- Job: take the pull of one lid screw on a buoy's hull so that the plastic parts are not crushed, and keep the lid from turning. The lid's own plug centres it in the hull, with 0.15 mm of play all round.
- Datum: underside of the hull's PVC flange, z = 0.
- Flange: z = 0 to 20 mm, with a 12.4 mm hole.
- Acetal lid: z = 20 to 34 mm at the screw, with a 12.7 mm hole. It is lifted off for repairs; the post stays in the flange.
- Screw: M8 × 35 from above, on a 1.6 mm washer 16 mm across, tightened to 10 N m.
- Below the flange, the float begins at z = −5 mm, and the hull's tube stands 12.4 mm from the hole's axis.
- Sea water reaches it.
- 160 a year.

At 10 N m an M8 screw pulls about 10 / (0.2 × 0.008) = 6,250 N. Plastic under a washer would creep and the screw would go slack, so the post carries this force in steel.

It is 34 mm tall and ends level with the lid's seat. The washer lands on steel and only just holds the lid.

A head 18 mm across and 3 mm thick pulls up against the flange and fits the room below. A 12.5 mm knurl presses into the 12.4 mm hole, so the post neither turns nor falls out. Above it the shank is 12 mm, an easy fit in the lid.

The M8 thread fills only the lowest 18 mm; the screw reaches 14 mm into it. The rest is bored to 8.4 mm, leaving 58 mm² of wall, at 108 MPa.

It is turned from 316 bar for the sea water, then passivated.

The part in FreeCAD (millimetres):

```python
"""Flange post. z = 0 bears on the flange's underside; the knurl lies in the flange."""

import FreeCAD as App
import Part
from FreeCAD import Vector

EDGE = 1  # broken edges
FLANGE_T = 20
FLANGE_M = 8
FLANGE_POCKET_DEPTH = 14
POST_D, POST_KNURL_D, POST_HEAD_D, POST_HEAD_T = 12, 12.5, 18, 3  # steel posts in the flange take the lid's screws and clock the lid
POST_BORE = 8.4
POST_THREAD = 18
LID_T = 28
POST_L = FLANGE_T + LID_T - FLANGE_POCKET_DEPTH  # the screws, at 10 N m, tighten on the posts and not on the plastics


def turned(*points):
    """A body of revolution about z from its half section, as (radius, z)."""
    outline = [Vector(r, 0, z) for r, z in points]
    face = Part.Face(Part.makePolygon(outline + outline[:1]))
    return face.revolve(Vector(0, 0, 0), Vector(0, 0, 1), 360)


lead = EDGE / 2
post = turned((0, -POST_HEAD_T), (POST_HEAD_D / 2 - lead, -POST_HEAD_T), (POST_HEAD_D / 2, lead - POST_HEAD_T), (POST_HEAD_D / 2, 0), (POST_KNURL_D / 2, 0),
              (POST_KNURL_D / 2, FLANGE_T - 2 * EDGE), (POST_D / 2, FLANGE_T - EDGE), (POST_D / 2, POST_L - lead), (POST_D / 2 - lead, POST_L), (0, POST_L))
post = post.cut(Part.makeCylinder(FLANGE_M / 2, POST_L + POST_HEAD_T, Vector(0, 0, -POST_HEAD_T)))
post = post.cut(Part.makeCylinder(POST_BORE / 2, POST_L + POST_HEAD_T - POST_THREAD, Vector(0, 0, POST_THREAD - POST_HEAD_T)))

result = post
Part.show(result)
```
